Slings lift a switchgear truck of about 323 kg by four pins, two on each side wall. We need 2,400 pins a year. Each screws from outside into an M16 weld nut, 13 mm high, behind a 4 mm wall with a 17 mm hole. The slings' eyes are up to 18 mm thick and must not slip off or chafe. When only two slings carry, a pin takes 1,800 N across its axis. The truck stands indoors, and the pins stay on it for life.

The pin is a bobbin: a 30 mm collar against the wall, a 22 mm neck 20 mm long for the 18 mm eye, and a 42 mm head that keeps the eye on. The neck's corners have 2 mm radii and the head's rim 2 and 3 mm, so the sling is not cut.

The M16 end is 22 mm long and passes right through wall and nut. Its 4 mm relief lies within the wall's thickness, so the collar seats fully and the nut sees only full thread.

The worst case is a sling against the head, 25 mm out: 1,800 N x 25 mm = 45 Nm. If the 13 mm relief took all of it, that would be 209 MPa, which C45 carries; in practice the tightened collar takes most. Every face but the socket's flats is round, so the pin is turned and drilled from bar, broached, then zinc-plated.

On a pin that is round all over, nothing takes a key or a spanner, so the collar could not be pulled tight, and the pin could work loose under a lifted truck. The head's outer face therefore has a hexagon socket, 12 mm across flats and 8 mm deep, broached after turning; there it leaves no edge near the sling. The hole drilled for the broach runs 3 mm deeper, to take the chips, and over 4 mm of steel stays round it in the neck.

CAD program (build123d, mm):

```python
"""Lifting pin."""

import math
from build123d import *

def polar(centre, radius, angle):
    return (centre[0] + radius * math.cos(math.radians(angle)), centre[1] + radius * math.sin(math.radians(angle)))


def heading(a, b):
    return math.degrees(math.atan2(b[1] - a[1], b[0] - a[0]))


PITCH = {3: 0.5, 4: 0.7, 5: 0.8, 6: 1, 8: 1.25, 10: 1.5, 12: 1.75, 16: 2}


def deflection(a, b, c):
    return (heading(b, c) - heading(a, b) + 180) % 360 - 180


def outline(corners, plane=Plane.XY):
    """A closed outline through corners (u, v) or (u, v, radius)."""
    ends = []
    for a, b, c in zip([corners[-1], *corners], corners, [*corners[1:], corners[0]]):
        radius, turn = (b[2] if len(b) > 2 else 0), deflection(a, b, c)
        back = radius * math.tan(math.radians(abs(turn) / 2))
        ends.append((polar(b, back, heading(b, a)), polar(b, back, heading(b, c)), -math.copysign(radius, turn)))
    with BuildSketch(plane) as sketch:
        with BuildLine():
            for (start, end, radius), following in zip(ends, [*ends[1:], ends[0]]):
                if radius:
                    RadiusArc(start, end, radius)
                if math.dist(end, following[0]) > 1e-6:
                    Line(end, following[0])
        make_face()
    return sketch.sketch


def threaded_end(d, long):
    """Corners of a threaded end below a shoulder at z = 0, with its chamfer and relief."""
    r, root, relief = d / 2, round(d / 2 - 0.75 * PITCH[d], 1), math.ceil(2 * PITCH[d])
    return [(0, -long), (root, -long), (r, r - root - long), (r, -relief), (root, -relief), (root, 0)]


with BuildPart() as part:
    # the last four corners are the drilled hole, with a lead-in for the broach and room for its chips
    revolve(outline([*threaded_end(16, 22), (15, 0), (15, 5), (11, 5, 2), (11, 25, 2), (21, 25, 2), (21, 32, 3), (7.1, 32), (6.1, 31), (6.1, 21), (0, 17.5)], Plane.XZ))
    with BuildSketch(Plane.XY.offset(32)):  # socket for a 12 mm hexagon key, which pulls the collar tight
        RegularPolygon(6, 6, major_radius=False)
    extrude(amount=-8, mode=Mode.SUBTRACT)

result = part.part
```
